A vacuum chamber's door swivels about 5° each way in a yoke, on one upright pin at its top edge and one at its bottom. Counted inward from the outer corner of the yoke arm's tip, each pin finds a seat 16 mm across with its floor at 2 mm (the arm's arched outer face stands 1.4 mm further out than that corner at the pin's axis), an 8 mm hole through the aluminium arm to 13 mm, a bearing or a collar with a bore of at least 8 mm to 20 mm, and a dry-running bronze bush of 8 mm bore in the door from 20 to 32 mm; an M4 set screw reaches the hole from the side, 7 mm in. Nothing may stand out of the yoke, the lower pin must not drop out, and both must come out again for service from outside; take the door's whole 45 N sideways on one pin, at about 60 °C, and 200 pins a year.

The pin carries the door between the yoke's arm and the bush, and has to be removable from a sunk seat. It is turned from stainless steel 304, which needs no coating that would alter its fit and doesn't rust in the dry bush.

The shank is 7.95 mm, for 0.05 mm of play in the 8 mm holes. At 30 mm overall, the pin reaches 10 mm into the bush. The worst load acts there, 12 mm beyond the arm: 45 × 12 / 49 mm³ = 11 MPa, which is little for this steel.

A head 15 mm across and 2 mm thick lies in the seat, at its middle 1.4 mm under the arm's arched face, and sets the depth. The set screw bears in a neck 7 mm in diameter and 5 mm wide. The neck's shoulders keep the lower pin from dropping, and any burr that the screw raises stays below the shank's surface, so the pin still slides out.

A sunk head gives no grip, so an M4 thread 5 mm deep takes a screw to pull the pin by.

CAD program (build123d, mm):

```python
"""Door pin."""

from functools import cache
from build123d import *

CENTRE = [(0, 0)]
LEAD_IN = 0.5
PLAY = 0.05
PIN_D, PIN_L, PIN_NECK, PIN_NECK_Z = 8, 30, (7, 5), 7
PIN_HEAD = (15, 2)
PIN_PULLER = (4, 5)


def level(z):
    return Plane.XY.offset(z)


def discs(d, places=CENTRE):
    with BuildSketch() as sketch:
        with Locations(*places):
            Circle(d / 2)
    return sketch.sketch


def sink(sketch, plane, depth):
    """Cuts the sketch from the plane down into the piece that is being built."""
    extrude(plane * sketch, -depth, mode=Mode.SUBTRACT)


@cache
def make_pivot_pin():
    """z = 0 is the outer end; the set screw bears in the neck."""
    d, (neck, wide) = PIN_D - PLAY, PIN_NECK
    with BuildPart() as part:
        extrude(discs(d), -PIN_L)
        chamfer(part.edges().filter_by(GeomType.CIRCLE), LEAD_IN)
        sink(discs(PIN_D) - discs(neck), level(wide / 2 - PIN_NECK_Z), wide)
    return part.part


@cache
def make_door_pin():
    """The pivot pin with a head, and a thread to draw it out by."""
    with BuildPart() as part:
        add(make_pivot_pin())
        extrude(discs(PIN_HEAD[0]), -PIN_HEAD[1])
        chamfer(part.edges().group_by(Axis.Z)[-1], LEAD_IN)
        sink(discs(PIN_PULLER[0]), Plane.XY, PIN_PULLER[1])
    return part.part


result = make_door_pin()
```
